Two hydraulic cylinders in the boom of a subsea arm share one cross pin, 12 a year; distances are from the boom's middle. The first cylinder's tongue covers 0 to 19 mm each side and the second's fork 19.6 to 38.6 mm, both in greased bronze bushes for a 40 mm pin, and the boom supports the pin in 40 mm H7 bores from 39 to 100 mm. Screwed caps close both ends at 100 mm, each with a slot 12 mm wide, 48 mm long and 3.5 mm deep in its inner face. At worst the tongue pushes with 106 kN and the fork with 72 kN the same way, while the cylinders swing a few degrees; the pin must not turn in the boom, and it must resist sea water.

Bending settles the material. Taking the boom's support 10 mm inside its bores, the moment at the middle is 88.9 × 49.1 − 36.1 × 29.1 − 52.8 × 9.5 = 2,810 N m. On this diameter that is about 450 MPa. Stainless 316 would yield, so I use 42CrMo4, which holds about 650 MPa when quenched and tempered.

The pin is turned and ground to 39.82 mm, then gets 30 µm of nickel against the sea and 20 µm of hard chrome against wear. It finishes at 39.92 mm, which still slides through the bores.

The body is 199.6 mm long, just short of the boom's outer faces, so the caps seat on the boom and not on the pin. At each end a tang, 11.7 mm wide and 3.5 mm high, stands in the cap's slot. It stops the pin from turning without a cross hole in the loaded length.

CAD program (build123d, mm):

```python
"""Anchor pin."""

import math
from functools import cache
from types import SimpleNamespace
from typing import NamedTuple
from build123d import *

T51 = 50.8
PLATING, PIN_PLAY = 0.1, 0.08  # off rods, pins and rotors, for 30 um of nickel under 20 um of hard chrome; off a cylinder pin
LEAD_IN = 0.5
SEAL_CONE = 20
FLANGE_D = 480
STUD = (24, 2, 28)  # diameter, pitch, length
BOOM_OUT = 100
TANG_D, TANG_SLOT = 36, (48, 12, 3.5)  # each end of a cylinder pin is keyed in its cap
G38 = (16.66, 1.337, 11)


class Ram(NamedTuple):
    """A flanged hydraulic cylinder, with no weld on its honed barrel: z from the anchor pin toward the rod eye."""
    bore: float
    tube: float
    rod: float
    closed: float  # pin to pin
    stroke: float
    block: float  # over the corners of cap and flanges
    flats: tuple  # from the axis: front and back, sides
    pad: tuple  # the head is larger, for the port pad on its front: over the corners, from the axis
    cap: tuple
    head: tuple
    spigot: float  # of cap and head, in the barrel; the piston stops on them
    flange: tuple  # thickness, pitch of its thread on the barrel
    screws: tuple  # of each flange: diameter, depth of thread, radius, angles in a quarter
    recess: tuple  # in the cap: diameter, z
    oil_way: tuple  # in the head: diameter, z
    ports: tuple  # z in cap and head
    port: tuple
    seal: tuple  # groove depth, width
    rod_seal: tuple  # outside, width
    wiper: tuple
    thread: tuple  # diameter, pitch, z
    gland: tuple  # diameter, z
    stud: tuple  # diameter, pitch, length
    pin: float
    bush: tuple  # diameter, length
    eye: tuple  # radius, width, neck

    @property
    def floor(self):
        return self.cap[1] + self.spigot

    @property
    def piston(self):
        return self.head[0] - self.spigot - self.floor - self.stroke


MAIN = Ram(bore=80, tube=95, rod=45, closed=642, stroke=218, block=145, flats=(60, 56), pad=(157, 72), cap=(50, 158), head=(447, 525), spigot=14, flange=(32, 2),
           screws=(10, 21, 59, (31, 53)), recess=(60, 110), oil_way=(60, 486), ports=(135, 475), port=G38, seal=(5.5, 4.2), rod_seal=(55, 8), wiper=(55, 7),
           thread=(90, 2, 500), gland=(105, 572), stud=STUD, pin=40, bush=(48, 19), eye=(42.5, T51, 66))


class Round(NamedTuple):
    """A turned shape about z. outside and inside: (diameter, up to z) from start; grooves: (diameter, from, to);
    threads: (diameter, pitch, from, to). Every outer corner has a lead-in chamfer, or where it enters a seal one of the cones: (diameter, z, depth).
    sharp: (diameter, z) of the corners that a seal lies across, which are only deburred."""
    start: float
    outside: list
    inside: list = ()
    grooves: list = ()
    threads: list = ()
    chamfer: float = LEAD_IN
    cones: list = ()
    sharp: list = ()

    def is_outside(self, d, z):
        """Whether that diameter lies nearer the outer face than the bore."""
        outer, inner = (next((size for size, to in steps if z < to), 0) for steps in (self.outside, self.inside))
        return not inner or abs(outer - d) < abs(d - inner)

    def section(self):
        """Half the section without its grooves, as (radius, z), up the outside and back down the bore."""
        def wall(steps):
            return [p for (d, to), z in zip(steps, [self.start] + [s[1] for s in steps]) for p in ((d / 2, z), (d / 2, to))]
        corners, points = wall(self.outside) + wall(self.inside or [(0, self.outside[-1][1])])[::-1], []
        for a, b, c in zip(corners[-1:] + corners, corners, corners[1:] + corners[:1]):
            if not b[0] or (2 * b[0], b[1]) in self.sharp or (b[0] - a[0]) * (c[1] - b[1]) <= (b[1] - a[1]) * (c[0] - b[0]):
                points.append(b)
                continue
            size = next((0.7 * t[1] for t in self.threads if t[0] == 2 * b[0] and self.is_outside(t[0], t[2])), self.chamfer)
            size = min(size, 0.4 * math.dist(a, b), 0.4 * math.dist(b, c))
            across, along = next(((depth, depth / math.tan(math.radians(SEAL_CONE))) for d, z, depth in self.cones if (d / 2, z) == b), (size, size))
            points += [tuple(v + (w - v) * (along if n[0] == b[0] else across) / math.dist(b, n) for v, w in zip(b, n)) for n in (a, c)]
        return [p for p, q in zip(points, points[1:] + points[:1]) if math.dist(p, q) > 1e-6]

    def sketch(self):
        with BuildSketch(Plane.XZ) as shape:
            Polygon(*self.section(), align=None)
            for d, z0, z1 in self.grooves:
                outer = self.is_outside(d, (z0 + z1) / 2)
                with Locations((d / 2, z0)):
                    Rectangle(FLANGE_D if outer else d / 2, z1 - z0, align=(Align.MIN if outer else Align.MAX, Align.MIN), mode=Mode.SUBTRACT)
        return shape.sketch


def turn(part, *sizes, **more):
    """Revolves a turned shape, and keeps its sizes for the lathe."""
    part.round = Round(*sizes, **more)
    revolve(part.round.sketch(), Axis.Z)


class Features(SimpleNamespace):
    def __deepcopy__(self, memo):
        return self


def done(part):
    shape = part.part
    shape.features = Features(round=getattr(part, "round", None), holes=getattr(part, "holes", []), undrilled=getattr(part, "undrilled", shape))
    return shape


def cylinder_pin(half):
    """A tang at each end keeps it from turning in the plates."""
    shoulder, (_, wide, high) = half - 0.2, TANG_SLOT
    with BuildPart() as part:
        turn(part, -shoulder - high, [(TANG_D, -shoulder), (MAIN.pin - PLATING - PIN_PLAY, shoulder), (TANG_D, shoulder + high)], chamfer=1)
        with BuildSketch(Plane.XY.offset(shoulder), Plane.XY.offset(-shoulder - high)):
            Circle(MAIN.pin)
            Rectangle(MAIN.pin, wide - 0.3, mode=Mode.SUBTRACT)
        extrude(amount=high, mode=Mode.SUBTRACT)
    return done(part)


@cache
def make_anchor_pin():
    return cylinder_pin(BOOM_OUT)


result = make_anchor_pin()
```
